A drone lands on two short legs that swing down from its belly. This is the left one. Datum: the axle's axis, and the plane of the belly's side wall.

- Stowed, it points to the tail; it swings down by 100°.
- Its recess has a roof 3.5 mm above the axis. The rear wall is 20.8 mm behind the axis at the roof, and 22.7 mm at 3 mm below the axis.
- Down, its front meets a flat stop 3.33 mm from the axis.
- The foot then stands at least 18 mm below the axis.
- The axle's end is 2.3 mm across, knurled, with a flat 0.85 mm from its centre that faces down while the leg is stowed. It reaches 4.0 mm past the wall.
- Loads: 10 N up at the foot; 120 N mm from the axle.
- Grit and grass. 100,000 a year.

The leg must be stiff, light and hard-wearing, which suits moulded nylon with 30 % glass.

The stowed leg's underside is straight beside the hub, 3.3 mm from the axis. With the leg down it faces forward and lies flat on the stop. The foot hangs lower than the rest when stowed, and its sole is slanted. Turned by 100°, the sole lies almost level, about 21 mm under the axle and ahead of it. The ground's 10 N therefore pushes the leg against its stop and not back through the drive.

The hub is round, 6.6 mm across, so it turns freely under the recess's roof. A blind D-shaped seat, 0.02 mm under the axle's size, takes the torque on its flat and grips the knurl. A small cone leads the axle in.

Two pockets, 2.4 mm deep, are cored from the hidden side with a 1 mm rib between them. They save mass and lessen sinks on the outside, where a skin stays closed. Some 4.5 mm between the seat and the first pocket is still solid, and may sink a little.

The skin is 1.9 mm thick on the flat side, but only about 0.6 mm at the first pocket's lower edge, where the outside is bevelled. That is too thin for a leg that meets grit: before the mould is made, the lower sides of both pockets must move up by 0.6 mm, which leaves 1 mm.

CAD program (FreeCAD, mm):

```python
"""Left leg."""

import math

import FreeCAD as App
import Part
from FreeCAD import Vector

LEG_L = 22.0
LEG_DROP = 5.0
LEG_X = (18.0, 23.5)
LEG_R = 3.3
AXLE_FLAT = 0.85
KNURL_D = 2.3


def soft(points, cuts):
    """A closed outline through points whose corners are rounded over the lengths in cuts (0: sharp)."""
    ends = []
    for k, (p, cut) in enumerate(zip(points, cuts)):
        ways = points[k - 1] - p, points[(k + 1) % len(points)] - p
        ends.append([p + w * min(cut / w.Length, 0.47) for w in ways])
    edges = []
    for k, (p, cut) in enumerate(zip(points, cuts)):
        if cut:
            corner = Part.BezierCurve()
            corner.setPoles([ends[k][0], p, ends[k][1]])
            edges.append(corner.toShape())
        edges.append(Part.makeLine(ends[k][1], ends[(k + 1) % len(points)][0]))
    return Part.Wire(edges)


def inset(points, by):
    """The corners of a polygon whose sides are moved in by so much."""
    sides = list(zip(points, points[1:] + points[:1]))
    sense = math.copysign(1, sum(a[0] * b[1] - a[1] * b[0] for a, b in sides))
    normals = [Vector(a[1] - b[1], b[0] - a[0], 0).normalize() * sense for a, b in sides]
    out = []
    for k, p in enumerate(points):
        m, n = normals[k - 1], normals[k]
        move = (m + n) * (by / (1 + m.dot(n)))
        out.append((p[0] + move.x, p[1] + move.y))
    return out


def prism(points, start, end, cut, draft):
    """A polygon drawn out along x; it narrows by the draft from start to end."""
    narrow = inset(points, abs(end - start) * math.tan(math.radians(draft)))
    rings = [soft([Vector(x, *p) for p in ring], [cut] * len(ring)) for x, ring in ((start, points), (end, narrow))]
    return Part.makeLoft(rings, True, True)


def oblong(u0, u1, v0, v1):
    return [(u0, v0), (u1, v0), (u1, v1), (u0, v1)]


def peg(d, start, end, draft):
    """A round boss or hole along the x axis, d across at its start; it narrows by the draft toward its end."""
    length = end - start
    return Part.makeCone(d / 2, d / 2 - length * math.tan(math.radians(draft)), length, Vector(start, 0, 0), Vector(1, 0, 0))


def leg_outline(less=0.0, under=0.0):
    return inset([(-LEG_R, LEG_R), (LEG_L - 2.2, LEG_R), (LEG_L + 0.3 - 0.55 * under, -LEG_DROP - 0.2 + 1.8 * under), (8, -LEG_R + under), (-LEG_R, -LEG_R + under)], less)


def axle_section(more, d):
    """Round, with its flat toward +x."""
    r = d / 2 + more
    flat = AXLE_FLAT + more
    half = math.sqrt(r * r - flat * flat)
    top, bottom = Vector(flat, half, 0), Vector(flat, -half, 0)
    return Part.Face(Part.Wire([Part.Arc(top, Vector(-r, 0, 0), bottom).toShape(), Part.makeLine(bottom, top)]))


AXLE_END = LEG_X[0] + 3.8
ALONG_AXLE = App.Rotation(Vector(0, 1, 0), 90)  # the flat faces down while the leg is stowed


def leg_pockets():
    """Set back beyond the hub and cored from the hidden side, and the blind seat in which the axle stops."""
    inner, outer = LEG_X
    pockets = [prism(oblong(y0, y1, -2.0, LEG_R - 1.1), inner, outer - 1.9, 0.5, 1) for y0, y1 in ((5.6, 11.4), (12.4, LEG_L - 4))]
    seat = axle_section(-0.01, KNURL_D).extrude(Vector(0, 0, AXLE_END - inner))
    seat.Placement = App.Placement(Vector(inner, 0, 0), ALONG_AXLE)
    return [*pockets, prism(oblong(4.2, 30, -10, 10), inner - 1, inner + 1.2, 0, 3), seat, peg(KNURL_D + 0.5, inner, inner + 0.3, 45)]


def make_leg_left():
    """Stowed, about its axle: x runs outward from the aircraft's middle, y to the tail and z up. The belly's side wall lies at x = 17.8."""
    inner, outer = LEG_X
    rings = []
    for x, less, under in ((inner, 0, 0), (inner + 3.2, 0.06, 0), (outer - 0.5, 0.15, 1.8), (outer, 0.6, 2.2)):
        points = [Vector(x, *p) for p in leg_outline(less, under)]
        rings.append(soft(points, [2.9 - less, 1.4 - less, 2.4 - less, 3, 2.9 - less]))
    leg = Part.makeLoft(rings, True, True)
    around = Part.makeBox(30, 10, 20, Vector(0, -10, -10))
    leg = leg.cut(around.cut(peg(2 * LEG_R + 0.01, inner, 30, 0.8)))  # the hub is round
    for pocket in leg_pockets():
        leg = leg.cut(pocket)
    return leg.removeSplitter()


result = make_leg_left()
Part.show(result)
```
